This toothed pulley turns the spline nut of a robot's hollow shaft, with up to 9 N m. A 5M HTD belt, 12 mm wide, comes from a 14-tooth pulley whose flanges guide it, and the reduction must be 3:1. The nut's end is 39.5 mm across, with six M4 threads on a 30 mm circle, and the 20 mm shaft runs through it. From the nut's end face, the next pulley turns 14 mm above, the nut's bearing ring, which stands still and is 48 mm across, ends 2 mm below, and a floor lies 3.5 mm below; the chamber is 73 mm across. At assembly the belt already hangs in place, and the pulley is lowered into its loop. Yearly need: 400, for indoor use.

A ratio of 3:1 from 14 teeth means 42, which makes the pulley 65.7 mm across the tips. It has no flanges. The small pulley guides the belt, and a flange on the lower side would stop the pulley from dropping into the loop.

The blank is turned from 6061 aluminium, and the grooves are milled; anodising hardens the teeth. The face is 14.5 mm for the 12 mm belt. A recess 1.5 mm deep fits over the nut's end with 0.04 mm of play and centres the teeth on the shaft. Its rim stays 0.5 mm clear of the bearing ring. The bore is 21 mm, so the shaft passes freely.

Six M4 screws go through from above, and each carries 9 / (6 × 0.015) = 100 N at peak torque, well within the grip of the clamped faces. Their heads sink 4.5 mm into counterbores, because the next pulley turns only 1 mm above.

The part in build123d (millimetres):

```python
"""Roll nut pulley, drawn upside down: z = 0 is its upper face, with the counterbores, and the nut's end face lies at z = 13."""

import functools
import math
from collections import namedtuple
from build123d import *

CLEAR = {3: 3.4, 4: 4.5, 5: 5.5, 6: 6.6, 8: 9}
CBORE_D, CBORE_H = 7.5, 4.5  # counterbore for ISO 4762 M4


def circle_of(count, pcd, start=0):
    """Places on a bolt circle."""
    return [(pcd / 2 * math.cos(math.radians(start + 360 * k / count)), pcd / 2 * math.sin(math.radians(start + 360 * k / count))) for k in range(count)]


def polar(r, angle):
    return r * math.cos(math.radians(angle)), r * math.sin(math.radians(angle))


FIT = 0.04
NUT_D = 39.5
SPLINE_NUT_TAPS = circle_of(6, 30)
NUT_PILOT = 1.5
Belt = namedtuple("Belt", "pitch length width z small large")
ROLL_BELT = Belt(5, 300, 12, 23, 14, 42)
Tooth = namedtuple("Tooth", "offset root depth tip back")  # pitch line over the tips; the groove's root radius, depth and tip radius; the belt's back
TOOTH, FLANK = {5: Tooth(0.57, 1.56, 2.16, 0.5, 1.7), 3: Tooth(0.38, 0.91, 1.28, 0.3, 1.2)}, 7  # HTD 5M and 3M, to JB/T 7512.2


def tip_r(belt, teeth):
    return teeth * belt.pitch / (2 * math.pi) - TOOTH[belt.pitch].offset


Pulley = namedtuple("Pulley", "belt teeth z face bore flanges rim", defaults=((0, 0), 0))  # z: the first end; a belt's small pulley guides it between two flanges
ROLL_NUT_PULLEY = Pulley(ROLL_BELT, ROLL_BELT.large, 36, 14.5, 21)
CUT = Mode.SUBTRACT


def turned(profile, x=0, mode=Mode.ADD):
    """Revolves (radius, height) corners about the upright axis at x; a third number rounds its corner."""
    with BuildSketch(Plane.XZ.shift_origin((x, 0, 0))) as section:
        with BuildLine():
            Polyline(*[corner[:2] for corner in profile], close=True)
        make_face()
        for r, z, blend in (corner for corner in profile if len(corner) > 2):
            fillet(section.vertices().sort_by_distance((r, z, 0))[0], blend)
    revolve(section.sketch, Axis((x, 0, 0), (0, 0, 1)), mode=mode)


def rounds(d, z0, z1, at=((0, 0),), mode=Mode.ADD, plane=Plane.XY):
    with Locations(*[plane * Pos(x, y, (z0 + z1) / 2) for x, y in at]):
        Cylinder(d / 2, abs(z1 - z0), mode=mode)


def holes(d, z0, z1, at=((0, 0),), plane=Plane.XY):
    rounds(d, z0, z1, at, CUT, plane)


def pulley_height(pulley):
    return pulley.face + sum(pulley.flanges)


def groove_r(pulley):
    """Radius to the middle of a groove's round root."""
    tooth = TOOTH[pulley.belt.pitch]
    return tip_r(pulley.belt, pulley.teeth) - tooth.depth + tooth.root


@functools.cache
def toothed(pulley):
    """A pulley's section: round roots, flared flanks and rounded tips. A groove lies on +x."""
    tooth, tip, middle = TOOTH[pulley.belt.pitch], tip_r(pulley.belt, pulley.teeth), groove_r(pulley)
    x, y = polar(tooth.root, 90 + FLANK)
    run, flare = polar(tooth.depth / 2, FLANK)
    with BuildSketch() as groove:
        with BuildLine():
            ThreePointArc((x, y), (-tooth.root, 0), (x, -y))
            Polyline((x, -y), (x + run, -y - flare), (x + run, y + flare), (x, y))
        make_face()
    with BuildSketch() as section:
        Circle(tip)
        with PolarLocations(middle, pulley.teeth):
            add(groove.sketch, mode=CUT)
        fillet([v for v in section.vertices() if math.hypot(v.X, v.Y) > tip - 0.001], tooth.tip)
    return section.sketch


def pulley_body(pulley):
    (first, second), end = pulley.flanges, pulley_height(pulley)
    extrude(Plane.XY.offset(first) * toothed(pulley), pulley.face, dir=(0, 0, 1))
    if pulley.rim:
        rounds(pulley.rim, 0, first)
        rounds(pulley.rim, end - second, end)
    r = pulley.bore / 2
    turned([(0, 0), (r + 0.3, 0), (r, 0.3), (r, end - 0.3), (r + 0.3, end), (0, end)], mode=CUT)


pulley = ROLL_NUT_PULLEY
screws = SPLINE_NUT_TAPS

end = pulley_height(pulley)
with BuildPart() as part:
    pulley_body(pulley)
    holes(NUT_D + FIT, end - NUT_PILOT, end)
    holes(CLEAR[4], 0, end, screws)
    holes(CBORE_D, 0, CBORE_H, screws)

result = part.part
```
